- Job: close the rear end of a drone's body, and hold a status lamp and a downward-looking rangefinder.
- Datum: the flat seats on the body's rear bulkhead, midway between two screws; y rearward, z up.
- The screws are 2.9 mm tapping screws at x ±28, z 0. They come from inside the body and reach 8.5 mm past the seats.
- Leads leave the bulkhead through a 10 mm port at the datum.
- A canopy covers the panel from above. Its edge lies at z 28 and reaches y 21.5.
- Lamp: 5 mm across, facing rearward at x 0, z 17.
- Rangefinder: 32 × 12 × 11 mm, centred at y 9, with two 6.4 mm barrels 14 mm apart that look down.
- Rain, sun, -20 to 60 °C. No load but the air's.
- 300 a year.

This is a light cover with two small instruments in it, so I mould it in ASA, which stands sunlight without paint. It is a cup with 2 mm walls, open toward the bulkhead and at the top, where the canopy covers it. It reaches 20 mm rearward and stops under the canopy's edge, by 0.4 mm at the bulkhead and 0.9 mm at the tip.

The cup narrows from 118 to 89 mm toward its tip, so it draws straight off the core. Two 6 mm bosses run from the end wall to the bulkhead's seats. Their pilot holes start at 2.4 mm and end 4 mm short of the outer face, so the screws stay hidden.

The lamp's hole is moulded, since it lies along the draw. The two 8 mm eyes of the rangefinder lie across it and are drilled afterwards, which saves slides. Inside corners have 1 mm radii round the end wall, 4 mm between floor and sides, and 0.5 mm at the bosses.

The floor rises 5 mm in 20. Flat on it, the rangefinder would tip 14° rearward and read heights 3% long even in level flight, so it is glued on two ribs, 1.2 mm thick, at x ±13.5. They are 2.9 mm high at y 3 and run out at y 15, at z -14.25. Their tops are level but for 0.6° of draft, which makes the reading 0.005% long. Their roots stay sharp, since they carry only a few grams. The barrels stand 1.5 mm out of the case and so end 2 mm inside the eyes, which leave them a clear view of 15° all round.

The model, in build123d:

```python
"""Tail panel. The brief's datum lies at y 186.5, z 594 here."""

import math
from build123d import *

PIN_DRAFT = 0.6
CORNER_R, ROOT_R = 1, 0.5  # inside corners: round the end wall, and at the bosses
PILOT = 2.4  # for 2.9 tapping screws
PARTING_Z = 594
PANEL_SCREW_X = 28
TAIL = [(186.5, 59, 574), (206.5, 44.5, 579)]
PANEL_WALL, PANEL_TOP = 2, 621.6
LAMP_AT, LAMP_D = (45.5, 611), 5
RANGER_Y, RANGER_EYES, RANGER_EYE_D = 195.5, 7, 8
RANGER_RIB, RANGER_RIB_Y = (13.5, 1.2, 579.75), (189.5, 202.5)  # x, thickness, top; y of its free end and of its root, which lies inside the floor


def tan(degrees):
    return math.tan(math.radians(degrees))


def both_sides(half):
    """An outline from its +x half, which runs toward +y."""
    return [*half, *[(-x, y) for x, y in reversed(half)]]


def post(diameter, z0, z1, draft=PIN_DRAFT):
    """A boss or core pin of that diameter at its free end z1, widening toward its root z0."""
    length = abs(z1 - z0)
    return Solid.make_cone(diameter / 2 + length * tan(draft), diameter / 2, length, Plane((0, 0, z0), z_dir=(0, 0, z1 - z0)))


def pilot_hole(z0, z1):
    """A moulded hole for a tapping screw, from its mouth z0."""
    return post(PILOT - 2 * abs(z1 - z0) * tan(0.5), z0, z1, 0.5)


def rod(diameter, start, end):
    way = Vector(end) - Vector(start)
    return Solid.make_cylinder(diameter / 2, way.length, Plane(start, z_dir=way))


def end_cup(rows, inset=0.0):
    """The panel's skin, from the bulkhead to its tip; with inset, its room, open at the top and toward the bulkhead."""
    (y0, w0, z0), (y1, w1, z1) = rows
    way = math.copysign(1, y1 - y0)
    with BuildPart() as cup:
        for y, top in ((y0 - way * bool(inset), PANEL_TOP), (y1 - way * inset, PANEL_TOP - 0.5)):
            share = (y - y0) / (y1 - y0)
            w, z = w0 + (w1 - w0) * share - 1.25 * inset, z0 + (z1 - z0) * share + inset
            with BuildSketch(Plane.XZ.offset(-y)) as section:
                Polygon(*both_sides([(w - 2, z), (w, top + 2 * inset)]), align=None)
                fillet(section.vertices().group_by(Axis.Y)[0], 6 - inset)
        loft(ruled=True)
    return cup.part


def along_y(solid, x=0.0, z=0.0):
    """Lays a solid that was built along z along y, its x and y becoming x and z."""
    return Pos(x, 0, z) * Plane.XZ.location * solid


def panel_room(rows):
    (y0, *_), (y1, *_) = rows
    with BuildPart() as room:
        add(end_cup(rows, PANEL_WALL))
        fillet(room.faces().sort_by(Axis.Y)[-1 if y1 > 0 else 0].edges().sort_by(Axis.Z)[:-1], CORNER_R)
        for x in (-PANEL_SCREW_X, PANEL_SCREW_X):
            add(along_y(post(6, -y1, -y0), x, PARTING_Z), mode=Mode.SUBTRACT)
            fillet(room.edges(Select.NEW), ROOT_R)
            add(along_y(pilot_hole(-y0 * 0.99, -y1 + math.copysign(4, y1)), x, PARTING_Z))
    return room.part


def tail_outside():
    with BuildPart() as outside:
        add(end_cup(TAIL))
        add(along_y(post(LAMP_D + 0.1, -TAIL[1][0] - 1, -TAIL[1][0] + 3), 0, LAMP_AT[1]), mode=Mode.SUBTRACT)  # status lamp
    return outside.part


def ranger_ribs():
    """The rangefinder stands level on them, though the floor rises. They draw off the core along y."""
    (x, thickness, top), (front, root) = RANGER_RIB, RANGER_RIB_Y
    with BuildPart() as rib:
        with BuildSketch(Plane.XY.offset(-root)):
            Rectangle(thickness, 8, align=(Align.CENTER, Align.MAX))
        extrude(amount=root - front, taper=PIN_DRAFT)
    return [along_y(rib.part, side * x, top) for side in (-1, 1)]


def tail_room():
    with BuildPart() as room:
        add(panel_room(TAIL))
        add(ranger_ribs(), mode=Mode.SUBTRACT)
    return room.part


with BuildPart() as tail:
    add(tail_outside())
    add(tail_room(), mode=Mode.SUBTRACT)
    add([rod(RANGER_EYE_D, (x, RANGER_Y, TAIL[0][2] - 2), (x, RANGER_Y, TAIL[0][2] + 8)) for x in (-RANGER_EYES, RANGER_EYES)], mode=Mode.SUBTRACT)

result = tail.part
```
